- One of a pair of folding handles on top of a 7 kg wafer-frame cassette, for four gloved fingers.
- 2,000 needed a year.
- Datum: middle of the pivot axis, x along the folded handle, y along the axis.
- It turns on two 3 mm dowels, pushed in from outside along y. Each is supported at |y| = 37.5 and 50, and the handle has the space between.
- The floor it folds onto is 4.6 below the axis. Nothing may rise more than 5.9 above the axis when folded.
- Blocks beside the folded handle leave room for a grip from x = 34.5 to 65.5.
- The opposite handle's axis is at x = -60. Raised, the two lean together and are held as one.
- Load: 112 N along x, shared by the two dowels.
- Wiped with isopropanol, no grease.

A flat U suits both the shallow recess and milling from plate. I take 6061-T6, 8 mm thick and 98 wide, with 9 mm legs that leave 1 mm to the outer supports and 80 mm inside for four fingers.

The heels are rounded to 4 mm about the pivot, so they turn 0.6 clear of the floor. The grip's back lies 56.5 from the axis at mid-width and slants 3.5 degrees, which keeps it inside the 65.5 limit.

Four scallops with 7 mm radii seat the fingers. They also thin the grip, to about 6.8 mm in the inner two. There 56 N × 34 mm on 61 mm³ gives 31 MPa, against a yield above 240.

The eyes are 3.1 for the 3 mm dowels and countersunk from outside, so a dowel finds its way in as it is pressed.

The model, in build123d:

```python
"""Handle."""

from math import radians, tan
from build123d import *

HANDLE_W, HANDLE_T, LEG, HANDLE_R = 98, 8, 9, 10
REACH, SLANT = 56.5, 3.5  # from the pivot to the middle of the grip's back, and the grip's angle
FINGER, CREST, SCALLOP, SCALLOP_R = 21, 11, 5, 7
PIN_EYE = 3.1
EYE_SINK = 4.5


def handle_outline():
    """Legs along x from the pivot, and a slanted grip with four finger scallops."""
    def grip(y, inward=0):
        return REACH + y * tan(radians(SLANT)) - inward, y

    half, inside, heel = HANDLE_W / 2, HANDLE_W / 2 - LEG, -HANDLE_T / 2
    corner = CREST - SCALLOP * (inside - FINGER) / (FINGER / 2)
    wave = [grip(i * FINGER / 2, CREST - SCALLOP * (i % 2)) for i in range(-2, 3)]
    with BuildSketch() as outline:
        Polygon((heel, -half), grip(-half), grip(half), (heel, half), align=None)
        fillet(outline.vertices().sort_by(Axis.X)[2:], HANDLE_R)
        Polygon((heel, -inside), grip(-inside, corner), *wave, grip(inside, corner), (heel, inside), align=None, mode=Mode.SUBTRACT)
        fillet([v for v in outline.vertices() if v.X > 0 and abs(v.Y) < inside + 0.1 and v.X < grip(v.Y, 1)[0]], SCALLOP_R)
    return outline.sketch


with BuildPart() as handle:
    with BuildSketch():
        add(handle_outline())
    extrude(amount=HANDLE_T / 2, both=True)
    with BuildSketch(Plane.XZ):  # round heels
        Rectangle(HANDLE_T / 2, HANDLE_T, align=(Align.MAX, Align.CENTER))
        Circle(HANDLE_T / 2, mode=Mode.SUBTRACT)
    extrude(amount=HANDLE_W / 2, both=True, mode=Mode.SUBTRACT)
    with Locations([Location((0, s * HANDLE_W / 2, 0), (-90 * s, 0, 0)) for s in (-1, 1)]):
        CounterSinkHole(PIN_EYE / 2, EYE_SINK / 2, LEG, 90)

result = handle.part
```
